A hollow robot joint passes a 4 mm cable through its middle. This part turns with the output, guards the cable from the motor's rotor, centres the next limb and carries an encoder ring to the back. Datum: output face z 0, positive toward the next limb.
- Output bearing: bore 20 mm from z 0 to −6, turning with this part.
- Gear boss behind it: face at z −6, bore 12.6 mm.
- Next limb: bore 20 mm, starting at z 0.
- Rotor shaft: bore 12.5 mm, back to z −57, at up to 2820 rpm.
- Encoder ring: bore 12.04 mm, between z −59.5 and −57.5.
- Circuit board: face at z −61; must not be touched.
- The cable twists up to 150 degrees each way.
- 720 a year.

All the interfaces are round and on one axis, so this is a turned part in 6061-T6, drilled through and finished from both ends.

The head is 19.96 mm in diameter and runs from z 3 to −6. Six millimetres are bonded into the bearing, with the shoulder against the gear boss, and three stand proud to centre the next limb. One diameter does both jobs.

The stem is 12 mm outside. That leaves 0.25 mm all round inside the rotor shaft and is the seat for the encoder ring. With a 1 mm wall the bore is 10 mm, so a 4 mm cable lies loose and can twist. The stem ends at z −59.5, flush with the ring and 1.5 mm short of the board. The front mouth has a 1.5 mm chamfer where the cable bends out.

The part in CadQuery (millimetres):

```python
"""Cable tube 70. Pilot for the next link; it shields the cable from the rotor and carries the output's encoder ring back to the board."""

import cadquery as cq

PLAY, LEAD_IN = 0.04, 0.4  # on the diameter of a pilot; chamfer

# One size of hollow joint. Its output face is z = 0, and all but the pilot lies behind it.
pilot = 20
bearing, gear, motor, tail = 11, 15, 17, 13  # lengths along the axis, from the output backward
bore = 10

BELL_FLANGE = 5
PILOT_HEIGHT = 3
OUT_SCREW, OUT_SEAT = 20, 9  # length of the output's screws; the link under their heads
OUT_THREAD = 5

gear_z = -bearing - gear
motor_z = gear_z - motor
mount_z = motor_z - BELL_FLANGE
board_z = mount_z - tail

# The output gear's tapped boss reaches so far into the bearing's inner ring.
boss_z = OUT_SEAT - OUT_SCREW + OUT_THREAD

inside, head, back = bore / 2, (pilot - PLAY) / 2, board_z + 1.5

tube = (
    cq.Workplane("XZ")
    .polyline([
        (inside, PILOT_HEIGHT - 1.5),
        (inside + 1.5, PILOT_HEIGHT),
        (head - 0.5, PILOT_HEIGHT),
        (head, PILOT_HEIGHT - 0.5),
        (head, boss_z + LEAD_IN),
        (head - LEAD_IN, boss_z),
        (inside + 1, boss_z),
        (inside + 1, back + 0.3),
        (inside + 1 - 0.3, back),
        (inside + LEAD_IN, back),
        (inside, back + LEAD_IN),
    ])
    .close()
    .revolve(360, (0, 0), (0, 1))
)

result = tube
```
